- Job: clamp the roots of four quadcopter arms from below, against a 3 mm plate above them.
- The arms are 7 mm thick and flat underneath.
- From the centre of the airframe, nose toward +y, M4 screws with 7.6 mm heads pass up at (±40.4, 45.9), (±37.7, 26.6), (±38.1, -25.6) and (±38.2, -45.1) mm.
- A 20 mm battery strap must pass vertically on each side, through slots in the plate above at x = 35.5 to 40.5 mm, y within ±18 mm.
- Worst load: 40 N upward at each rotor, the front pair at (±178.5, 124) mm and the rear pair at (±165, -140.5) mm. The two plates share the bending as a couple.
- This is the underside of the aircraft, and it lands on grass and gravel.
- 3,000 a year; every gram counts.

Thrust bends the arms upward, so this lower plate is pulled. The front moment of 40 x 178.5 = 7.1 N m, over 9.5 mm between the plates' mid-planes, makes 750 N.

I carry it from left to right in a straight bar, 8 mm wide in 2 mm sheet: 750 / 16 = 47 MPa. A second bar like it serves the rear rotors. 6061-T6 yields at 276 MPa and bends before it breaks, which suits a plate that meets the ground.

Thrust also bends the airframe from nose to tail, and the plate's two sides carry that pull past the straps. Each side is 4.2 mm wide at its narrowest. The rear moment of 40 x 140.5 = 5.6 N m a side makes at most 590 N, and 590 / 8.4 = 70 MPa. That is more than in the bars, but about a quarter of yield, so the sides must not be thinned as if they were idle.

Inside the bars and the sides nothing needs metal, so the plate becomes a ring. Its window reaches x = ±40.5 mm, level with the outer edges of the strap slots above, and the strap goes straight through.

At the corners the ring widens into pads round the 4.2 mm screw holes. The plate is a flat profile with no pockets, so it is drilled and routed in one setting, then tumbled to take off the edges and anodised.

The part in build123d (millimetres):

```python
"""Clamp plate. A ring under the four arm roots; the battery strap passes through its window."""

from build123d import *

CLAMP_T = 2
ARM_T = 7
M4_CLEAR = 4.2
CLAMP_Z = 2.2  # it stands on the heads of the arm screws
ARM_Z = CLAMP_Z + CLAMP_T
HUB_HALF, HUB_FLARE, HUB_Y = 44.7, 2.8, 52.5  # the wide middle of the two lower plates
STRAP_X, STRAP_SLOT = 38, (5, 36)  # takes a 20 mm battery strap
CHORD_Y = 28
CLAMP_CHORD_W = 8
HUB_WINDOW_HALF = 28.5
FRONT_MOTOR, FRONT_SWEEP = (178.5, 124), 32
REAR_MOTOR, REAR_SWEEP = (165, -140.5), 39.5
ROOT_HOLES = [(-158.5, 7), (-171, -8)]
ROTORS = [("front left", (-FRONT_MOTOR[0], FRONT_MOTOR[1]), 180 - FRONT_SWEEP, -1, 39, 103),
          ("front right", FRONT_MOTOR, FRONT_SWEEP, 1, 28, 79),
          ("rear right", REAR_MOTOR, -REAR_SWEEP, -1, -1, 152),
          ("rear left", (-REAR_MOTOR[0], REAR_MOTOR[1]), 180 + REAR_SWEEP, 1, -29, 0)]


def rounded(corners, plane=Plane.XY):
    """A polygon through corners (x, y, radius)."""
    with BuildSketch(plane) as sketch:
        with BuildLine():
            Polyline([c[:2] for c in corners], close=True)
        make_face()
        for x, y, radius in corners:
            if radius:
                fillet(sketch.vertices().sort_by_distance((x, y, 0))[0], radius)
    return sketch.sketch


def mirrored(half):
    """The corners of a right half, and those of the left."""
    return half + [(-x, y, r) for x, y, r in reversed(half) if x]


def fore_and_aft(front):
    """The corners ahead of y = 0, and those behind it."""
    return front + [(x, -y, r) for x, y, r in reversed(front)]


def arm_place(rotor):
    """One arm serves all four corners: it is turned over under the clockwise rotors."""
    _, (x, y), angle, hand, *_ = rotor
    return Pos(x, y, ARM_Z + (ARM_T if hand < 0 else 0)) * Rot(0, 0, angle) * Rot(180 if hand < 0 else 0, 0, 0)


ARM_SCREWS = [tuple((arm_place(rotor) * Pos(*hole)).position)[:2] for rotor in ROTORS for hole in ROOT_HOLES]

inner, outer, strap_x, strap_y = CHORD_Y - CLAMP_CHORD_W / 2, CHORD_Y + CLAMP_CHORD_W / 2, STRAP_X + STRAP_SLOT[0] / 2, STRAP_SLOT[1] / 2
outline = mirrored([(HUB_WINDOW_HALF - 4, outer, 12), (HUB_HALF - 9, HUB_Y, 6), (HUB_HALF + HUB_FLARE, HUB_Y, 5), (HUB_HALF, strap_y, 20),
                    (HUB_HALF, -HUB_Y, 5), (HUB_HALF - 11, -HUB_Y, 6), (HUB_WINDOW_HALF - 4, -outer, 12)])
with BuildPart() as plate:
    extrude(rounded(outline), CLAMP_T, dir=(0, 0, 1))
    with BuildSketch():
        add(rounded(mirrored(fore_and_aft([(HUB_WINDOW_HALF - 4, inner, 12), (strap_x, strap_y - 2, 4)]))))
        with Locations(*ARM_SCREWS):
            Circle(M4_CLEAR / 2)
    extrude(amount=CLAMP_T, mode=Mode.SUBTRACT)

result = plate.part
```
